- Passes a spring's force to one bearing of a small encoder spindle.
- Both bearings are 19 mm outside and sit in one bore of 19.03 mm, with 6 mm between their facing sides.
- In that space also lies a wave washer, 18.6 mm outside and 15.3 mm inside. It gives the wanted 25 N when squeezed to 1 mm.
- The part may press only on the first bearing's outer ring, whose face runs from 16.7 to 19 mm; the seal inside it lies 0.3 mm deeper. The inner ring, 12.9 mm across, turns at 3,000 rpm.
- It is dropped into the bore by hand and must not jam.
- No rust or flakes: a glass code disc runs close by.
- 4,000 a year.

The washer needs 1 mm of the 6 mm gap, so the spacer is 5 mm long, and that length sets the preload. It is faced to size after parting off.

A plain ring turned from 303 stainless bar does the job. The steel cuts cleanly and needs only passivating, so no plating can flake or change the length.

The outside is 18.9 mm, which leaves 0.13 mm in the bore: loose enough to drop in, close enough to stay under the washer. Both outer edges have a 0.3 mm chamfer, so that they enter without catching. With the 16 mm bore this leaves a flat face from 16 to 18.3 mm, which covers the flat of the outer ring and most of the washer. It clears the turning inner ring by about 1.5 mm a side, and the recessed seal isn't touched.

The part in FreeCAD (millimetres):

```python
"""Bearing spacer."""

import FreeCAD as App
import Part
from FreeCAD import Vector

SPACER_D, SPACER_BORE, SPACER_L, SPACER_EDGE = 18.9, 16, 5, 0.3

spacer = Part.makeCylinder(SPACER_D / 2, SPACER_L)
rims = [e for e in spacer.Edges if isinstance(e.Curve, Part.Circle)]
spacer = spacer.makeChamfer(SPACER_EDGE, rims)
spacer = spacer.cut(Part.makeCylinder(SPACER_BORE / 2, SPACER_L + 2, Vector(0, 0, -1)))

result = spacer
Part.show(result)
```
